A wire spool turns on this spindle as a welding robot draws wire, and must not run on when the wire stops. The spindle stands level on a 6 mm steel plate with two 9 mm holes, 62 mm apart and centred on its axis. The spool has a 52 mm bore, is 100 wide, carries 15 kg of wire, and must start 16 mm off the plate. At its outer end a 4 mm felt ring, 52 × 70, is pressed on it by a 72 mm steel washer with one M8 screw in the middle. The machine swings, so take 2 g. Make 300 a year.

Braking comes from the felt, so the spindle's length sets the drag. The spool ends at 116 mm from the plate and the felt would reach 120. I make the spindle 119 long: the washer lands on its end and squeezes the felt by 1 mm, however hard the screw is turned.

It is turned in one piece from 6061 bar. The shaft is 51.2 mm, 0.8 under the spool's bore, so the spool runs freely. The foot is 78 across and 16 thick. It spaces the spool off and holds two M8 threads, which just clear the shaft at 31 mm radius.

At 2 g the spool pulls 300 N at 66 mm, about 20 N m, which loads the upper foot screw with roughly 0.3 kN. Strength is no issue. A 2 mm chamfer leads the spool on.

CAD program (CadQuery, mm):

```python
"""Spool spindle, drawn upright: z runs out from the plate, and lies level in use."""

import math
import cadquery as cq

PITCH = {3: 0.5, 4: 0.7, 5: 0.8, 6: 1, 8: 1.25, 10: 1.5, 12: 1.75, 14: 2, 16: 2}
TAP_DRILL = {3: 2.5, 4: 3.3, 5: 4.2, 6: 5, 8: 6.8, 10: 8.5, 12: 10.2, 16: 14}
DRILL_POINT = 140


def tapped(m, depth):
    """The cutter for a blind tapped hole, with its mouth at the origin and its point down."""
    r, core = m / 2, TAP_DRILL[m] / 2
    drilled_depth = depth + 2.5 * PITCH[m]
    point = core / math.tan(math.radians(DRILL_POINT / 2))
    return (
        cq.Workplane("XZ")
        .polyline([
            (0, -drilled_depth - point),
            (core, -drilled_depth),
            (core, -depth),
            (r, -depth),
            (r, 0.5),
            (0, 0.5),
        ])
        .close()
        .revolve(360, (0, 0), (0, 1))
    )


SPOOL_W, SPOOL_BORE, SPINDLE_FOOT, FELT_T = 100, 52, 16, 4
SPINDLE_L = SPINDLE_FOOT + SPOOL_W + FELT_T - 1

# foot with the bracket screws
foot = (
    cq.Workplane("XY")
    .circle(39)
    .extrude(SPINDLE_FOOT)
    .edges("%CIRCLE")
    .chamfer(0.5)
    .copyWorkplane(cq.Workplane("XY"))
    .polarArray(62 / 2, 135, 360, 2)
    .circle(8 / 2)
    .cutBlind(SPINDLE_FOOT)
)

# journal for the spool
journal = (
    cq.Workplane("XY", origin=(0, 0, SPINDLE_FOOT))
    .circle(SPOOL_BORE / 2 - 0.4)
    .extrude(SPINDLE_L - SPINDLE_FOOT)
    .faces(">Z")
    .edges()
    .chamfer(2)
)

# drag screw
drag_screw = tapped(8, 19).translate((0, 0, SPINDLE_L))

result = foot.union(journal).cut(drag_screw)
```
